The casing closes the top of a turbomolecular pump and joins it to the chamber by an ISO-F 200 flange. Datum: the base's top face, z up.

The base centres you with a spigot 225.9 across and 12 high, with an O-ring in it, and has eight M8 holes on radius 127.5 from 22.5°. Inside stands a stack of rings 225.8 across, up to z 200.7. On a step at z 198.3 lies a rubber ring of 4 mm cord that you must squeeze by about a fifth to hold the stack down. The rotor ends at z 200. Above it goes a removable screen, 212.5 across and 0.5 thick, held by a 3 mm spring wire.

Keep the flange face below z 250. Gas is chlorine-bearing. A burst rotor would release about 80 kJ; we'll test containment. 400 a year.

Containment and chlorine decide the material. 304 stretches far before it tears, where aluminium would crack sooner. The casing is turned from a heavy ring, drilled and passivated.

The wall is 5 mm. Vacuum alone stresses it by 0.1 × 118/5 = 2.4 MPa, so the thickness is there for the rotor. The 226 mm bore runs straight from the foot to a shoulder at z 201.5. That shoulder leaves 3.2 mm for the 4 mm rubber, a 20% squeeze, and stays 0.8 mm off the metal rings.

The foot is 12 mm thick and 272 mm across. Its screw heads clear the 2 mm fillet at the wall by 1 mm.

The flange face is at z 222, with twelve 11 mm holes on a 260 mm circle. Its recess is 9 mm deep and ends in a 2 mm ledge for the screen, with a groove just above for the spring wire.

The model, in build123d:

```python
"""Casing."""

from itertools import accumulate
from types import SimpleNamespace as Sizes
from build123d import *

INLET_HOLES = Sizes(m=10, r=130, n=12, start=15)  # ISO200F
CASING_SCREWS = Sizes(m=8, r=127.5, n=8, start=22.5)
CLEAR = {3: 3.7, 4: 4.5, 5: 5.5, 6: 6.6, 8: 9, 10: 11}
BASE_R = 136
CASING_R, CASING_H, CASING_FOOT, CASING_BLEND = 118, 222, 12, 2
INLET_R, INLET_T, RECESS_R, RECESS_H = 142.5, 16, 106.5, 9  # ISO200F
BORE_R = 113
ROW_GAP = 1.5
LOW_ROW = Sizes(h=6, hub=78, n=36, angle=(22, 22), t=(1, 1), blend=0)
MID_ROW = Sizes(h=8, hub=62, n=26, angle=(32, 32), t=(1.5, 0.8), blend=0)
HIGH_ROW = Sizes(h=15, hub=42, n=18, angle=(46, 33), t=(2.3, 0.7), blend=3)
INLET_ROW = Sizes(h=20, hub=HIGH_ROW.hub, n=16, angle=(52, 36), t=(2.6, 0.8), blend=3)
LOWER = Sizes(h=4.5, rim=0.5, spoke=2, row=LOW_ROW, n=48, angle=20)
MIDDLE = Sizes(h=6.5, rim=0.8, spoke=2, row=MID_ROW, n=44, angle=30)
UPPER = Sizes(h=10.5, rim=1, spoke=2.5, row=HIGH_ROW, n=32, angle=35)
INLET = Sizes(h=10, rim=10, row=INLET_ROW, n=20, angle=(35, 35), t=(1, 1))
STATORS = [LOWER] * 3 + [MIDDLE] * 2 + [UPPER, INLET]
ROWS = [LOW_ROW] * 4 + [MID_ROW] * 2 + [HIGH_ROW, INLET_ROW]
SKIRT_H = 57
ROW_Z = list(accumulate((r.h + s.h + 2 * ROW_GAP for r, s in zip(ROWS, STATORS)), initial=SKIRT_H))
STACK_H = ROW_Z[-1] + INLET_ROW.h + ROW_GAP
SCREEN_T = 0.5
THROAT_R = 104.5
CLIP_R = 106.7
CLIP_D = 3
LEDGE_Z = CASING_H - RECESS_H
CLIP_GROOVE = Sizes(r=CLIP_R + CLIP_D / 2, z0=LEDGE_Z + SCREEN_T, z1=LEDGE_Z + SCREEN_T + CLIP_D)
CASING = [(BORE_R, 0, 1.5), (BASE_R, 0, 0.5), (BASE_R, CASING_FOOT, 1), (CASING_R, CASING_FOOT),
          (CASING_R, CASING_H - INLET_T), (INLET_R, CASING_H - INLET_T, 1), (INLET_R, CASING_H, 1),
          (RECESS_R, CASING_H, 0.3), (RECESS_R, CLIP_GROOVE.z1), (CLIP_GROOVE.r, CLIP_GROOVE.z1),
          (CLIP_GROOVE.r, CLIP_GROOVE.z0), (RECESS_R, CLIP_GROOVE.z0), (RECESS_R, LEDGE_Z), (THROAT_R, LEDGE_Z),
          (THROAT_R, STACK_H), (BORE_R, STACK_H)]


def corners(profile):
    """A half section's points, with its chamfers cut."""
    points = []
    for before, (r, z, *edge), after in zip(profile[-1:] + profile, profile, profile[1:] + profile[:1]):
        here = Vector(r, z)
        points += [here + (Vector(p[:2]) - here).normalized() * edge[0] for p in (before, after)] if any(edge) else [here]
    return [(p.X, p.Y) for p in points]


def section(profile, *grooves):
    with BuildSketch(Plane.XZ) as half:
        Polygon(*corners(profile), align=None)
        for groove in grooves:
            with Locations((groove.r, groove.z0)):
                Rectangle(5, groove.z1 - groove.z0, align=Align.MIN, mode=Mode.SUBTRACT)
    return half.sketch


def circle(screws, z=0):
    return [Rot(0, 0, screws.start + k * 360 / screws.n) * Pos(screws.r, 0, z) for k in range(screws.n)]


def under(screws, z=0):
    return [place * FLIP for place in circle(screws, z)]


FLIP = Rot(180, 0, 0)

with BuildPart() as part:
    revolve(section(CASING))
    fillet(part.edges().filter_by(GeomType.CIRCLE).filter_by(lambda edge: abs(edge.radius - CASING_R) < 0.01), CASING_BLEND)
    with Locations(*circle(INLET_HOLES, CASING_H)):
        Hole(CLEAR[INLET_HOLES.m] / 2, INLET_T)
    with Locations(*under(CASING_SCREWS)):
        Hole(CLEAR[CASING_SCREWS.m] / 2, CASING_FOOT)

result = part.part
```
